This lever turns a gear motor's rotation into the push and pull of two tie rods that steer a small robot. Measure from the motor's axis, at the mid-height of the lever's arm. The 12 mm shaft comes from above and ends 4 mm below that height. It has a flat 5 mm from its axis, on the side away from the rods. A steel clamp plate, 30 mm wide, is drawn onto that flat by two M5 screws, 20 mm apart and 5 mm up.

Both rods pivot on one M6 bolt, 60 mm from the axis. An encoder magnet on an M5 stem must hang on the axis, its seat 20 mm down. The lever swings 30 degrees each way through a window 70 mm wide in a plate that stands 30 to 38 mm from the axis, and should meet the window's edge just beyond that. A clutch limits the torque to 18 N m. Ten a year.

At 18 N m the bolt sees 18 / 0.06 = 300 N across the arm. I mill the lever from 6061-T6, from both sides of a block, and anodise it.

The hub is a block 30 mm wide and 17 mm high. Its face lies 4 mm from the axis, so the 12 mm bore breaks out there and leaves the shaft's flat to the clamp plate. The plate stops 1 mm short of the hub, so the screws squeeze the shaft and not the gap. Their threads run 14.5 mm deep.

The arm is 8 mm thick and tapers from 30 mm at the hub to 14 mm at its end. At the hub 300 N x 46 mm makes 13.8 N m, only about 12 MPa. The taper is there for the window: the flank clears it at 30 degrees and touches at about 32, so the arm is its own end stop. A 20 mm boss below takes the magnet's thread.

The part in CadQuery (millimetres):

```python
"""Crank. Pushed home on the end of the gear motor's 12 mm shaft; the boss below carries the encoder's magnet."""

import cadquery as cq

CRANK_L = 60
CRANK_T = 8
CRANK_FOOT = -20
MOTOR_SHAFT = 12
SIDES = (-1, 1)

CRANK_HUB, CRANK_FACE, CRANK_NECK, CRANK_TOP, CRANK_SEAT, CRANK_TAP = 30, -4, 14, 13, -4, 14.5
CRANK_SCREWS = [(s * 10, 5) for s in SIDES]

half = CRANK_HUB / 2

boss = (
    cq.Workplane("XY", origin=(0, 0, CRANK_FOOT))
    .circle(10)
    .extrude(-CRANK_T / 2 - CRANK_FOOT)
    .cut(
        cq.Workplane("XY", origin=(-half, -half, -CRANK_T / 2 - 0.5))
        .box(CRANK_FACE + half, CRANK_HUB, CRANK_T / 2 + 0.5, centered=False)
    )
)

hub = (
    cq.Workplane("XY", origin=(CRANK_FACE, -half, -CRANK_T / 2))
    .box(CRANK_NECK - CRANK_FACE, CRANK_HUB, CRANK_TOP + CRANK_T / 2, centered=False)
    .edges("|Z")
    .fillet(1)
)

arm = (
    cq.Workplane("XY", origin=(0, 0, -CRANK_T / 2))
    .polyline([
        (CRANK_NECK - 1, -half),
        (CRANK_L + 7, -7),
        (CRANK_L + 7, 7),
        (CRANK_NECK - 1, half),
    ])
    .close()
    .extrude(CRANK_T)
    .edges("|Z")
    .edges(">X")
    .fillet(6)
)

shaft_hole = (
    cq.Workplane("XY", origin=(0, 0, CRANK_SEAT))
    .circle(MOTOR_SHAFT / 2)
    .extrude(CRANK_TOP - CRANK_SEAT)
)
boss_hole = (
    cq.Workplane("XY", origin=(0, 0, CRANK_FOOT))
    .circle(5 / 2)
    .extrude(CRANK_SEAT - CRANK_FOOT)
)
pin_hole = (
    cq.Workplane("XY", origin=(CRANK_L, 0, -CRANK_T / 2))
    .circle(6.1 / 2)
    .extrude(CRANK_T)
)
screw_holes = (
    cq.Workplane("YZ", origin=(CRANK_FACE, 0, 0))
    .pushPoints(CRANK_SCREWS)
    .circle(5 / 2)
    .extrude(CRANK_TAP)
)

result = (
    boss.union(hub)
    .union(arm)
    .cut(shaft_hole)
    .cut(boss_hole)
    .cut(pin_hole)
    .cut(screw_holes)
)
```
